Under a fireplace's firebox, a partition must separate the blower's outlets from its intakes, so that the air has to rise behind the fire. Measure x from the centre, y back from the wall face and z up from the underside of the 1 mm base. The blower's two outlets end at y = 498.5, each from x = 50 to 155 on its side and from z = 71 to 121. Two legs have rear faces at y = 500, with screw holes at x = ±207, z = 86 and 166. The firebox floor is at z = 205, and above the partition it reaches only to x = ±306, as does the firebox's roof, whose top is at z = 673. The space between them and the casing sides is open. The casing sides' inner faces stand at x = ±454 at the front and lean in 10°. Screws come through them at z = 13, 375 mm along each side, and on the right also at z = 48, 343 and 496 mm along. When the unit is lifted, each end carries up to 500 N. The air is warm and dry; 1,500 are needed a year.

The partition has to fill the space between the casing sides and also tie the legs to them. One piece of 1 mm galvanised DX51D does both, laser-cut and folded on a brake.

The web is 731 mm wide and lies flat on the legs' rear faces. Under the firebox floor it is 203 mm high and stops 1 mm below the floor, which leaves little leakage and some tolerance. But the floor ends 60 mm short of the casing on each side, and through an open gap there, blown air would spill over both ends of the web and return beside the firebox to the intakes. So the designer of the casing sides is asked for a cover on each side: a strip of the same sheet that lies on the floor's edge, from the web forward to the casing's front. It laps the floor by 3 mm, so it is 63 mm wide at the web and 88 mm near the front, where it also follows the floor's cut corner inwards. The right one has a notch of 30 mm radius for the air pipe, which rises from the floor at x = 378, y = 150. A lip 20 mm high turns up along the casing, and three screws from outside hold it, at z = 220, 60, 270 and 480 mm along each side. The covers are lowered in after the firebox, tilted past its roof, before the casing's top goes on. Neither is drawn yet, and without them blown air still returns to the intakes, so the partition must not be made before both are in the design.

To meet the covers, the sheet rises beyond the floor's edges, from x = ±309 outwards. The floor is 5 mm thick, so the sheet is 208 mm high there and stops 1 mm below the covers. Raising the web's ends to the roof instead would not do, because the air could cross the roof and sink beside the firebox. The covers also stop the natural draught up the sides, so a full fire with the blower off must show that the casing stays cool enough before the design is released. Two windows of 105 × 50 mm match the blower outlets, with a gap of 1.5 mm to them.

Both ends fold forward along the leaning sides for 179 mm, so that they pass the foremost screw by 13 mm. Holes at the legs are 5 mm, because those screws bite into the legs. Holes in the ends are 3.2 mm pilots, because there the screws come from outside and bite here. The left end has a single screw: 500 N / (4.2 × 1 mm) = 119 MPa of bearing pressure, well below the sheet's tensile strength of at least 270 MPa.

The model, in CadQuery:

```python
"""Bulkhead."""

from math import cos, radians, sin, tan
import cadquery as cq

SIDES = (1, -1)
SHEET = 1
PILOT, CLEAR = 3.2, 5  # holes for 4.2 tapping screws
CASE_X = 455
CASE_TAPER = 10
RIM_Z = 13
RIM_ALONG = [29 + 173 * k for k in range(4)]
BULKHEAD_AT = [(s, 48) for s in (343, 496)]
BULKHEAD_REACH = 325
FLOOR_Z = 205
PLATE = 5  # the floor's thickness; the side covers lie on it
FLOOR_ROOM = 309  # from the centre, 3 clear of the floor's edge
LEG_X, LEG_Y, LEG_L = 190, 268, 464
LEG_BOLT = 17
SCROLL_X = 50
SCROLL_L = 105
SCROLL_R = 58
OUTLET_H = 50
BLOWER_AXIS = 62
SHIELD_Z = 126
SHIELD_AT = [(i * (LEG_X + LEG_BOLT), SHIELD_Z + 40 * j) for i in SIDES for j in SIDES]
BACK = LEG_Y + LEG_L / 2 + SHEET


def section(points, t):
    """Outline of a sheet folded along these points, with the metal on their left."""
    near = [cq.Vector(*p) for p in points]
    along = [(b - a).normalized() for a, b in zip(near, near[1:])]
    left = [cq.Vector(-d.y, d.x) for d in along]
    far = [p + (m + n) * (t / (1 + m.dot(n))) for p, m, n in zip(near, left[:1] + left, left + left[-1:])]
    return [(p.x, p.y) for p in near + far[::-1]]


def plan(half, depth, taper, out, front):
    """Corners of a plan that narrows to the rear, grown by out: front left, front right, rear right, rear left."""
    x0, x1 = (half + out / cos(radians(taper)) - y * tan(radians(taper)) for y in (front, depth + out))
    return [(-x0, front), (x0, front), (x1, depth + out), (-x1, depth + out)]


def cross_member(back, reach, height):
    """A web from side to side, whose ends run forward along them."""
    left, *others = plan(CASE_X, back + SHEET, CASE_TAPER, -SHEET, reach)
    body = cq.Workplane("XY", origin=(0, 0, SHEET)).polyline(section([*others, left], SHEET)).close().extrude(height)
    # inside radii of one thickness, then the outside ones
    body = body.edges("|Z").edges(">>Y[-2]").fillet(SHEET)
    return body.edges("|Z").edges(">Y").fillet(2 * SHEET)


def wall_holes(side, points, d, depth=6):
    """Tools for holes in one side wall, placed by distance along the case wall and height."""
    a = radians(CASE_TAPER)
    wall = cq.Plane(
        origin=(side * CASE_X, 0, 0),
        xDir=(-sin(a), side * cos(a), 0),
        normal=(side * cos(a), sin(a), 0),
    )
    return cq.Workplane(wall).pushPoints([(side * s, z) for s, z in points]).circle(d / 2).extrude(-depth)


part = cross_member(BACK, BULKHEAD_REACH, FLOOR_Z + PLATE - 2 * SHEET)

# the web passes under the floor, and rises to the covers only beside it
floor_room = (
    cq.Workplane("XZ", origin=(0, BACK, 0))
    .center(0, FLOOR_Z - SHEET + PLATE)
    .rect(2 * FLOOR_ROOM, 2 * PLATE)
    .extrude(SHEET)
)

outlets = (
    cq.Workplane("XZ", origin=(0, BACK, 0))
    .center(0, SHEET + BLOWER_AXIS + SCROLL_R - OUTLET_H / 2)
    .rarray(2 * SCROLL_X + SCROLL_L, 1, 2, 1)
    .rect(SCROLL_L, OUTLET_H)
    .extrude(SHEET)
    .edges("|Y")
    .fillet(2)
)
shield_holes = (
    cq.Workplane("XZ", origin=(0, BACK, 0))
    .pushPoints(SHIELD_AT)
    .circle(CLEAR / 2)
    .extrude(SHEET)
)
part = part.cut(floor_room).cut(outlets).cut(shield_holes)

rim = (RIM_ALONG[2], RIM_Z)
part = part.cut(wall_holes(1, [rim, *BULKHEAD_AT], PILOT))
part = part.cut(wall_holes(-1, [rim], PILOT))

result = part
```
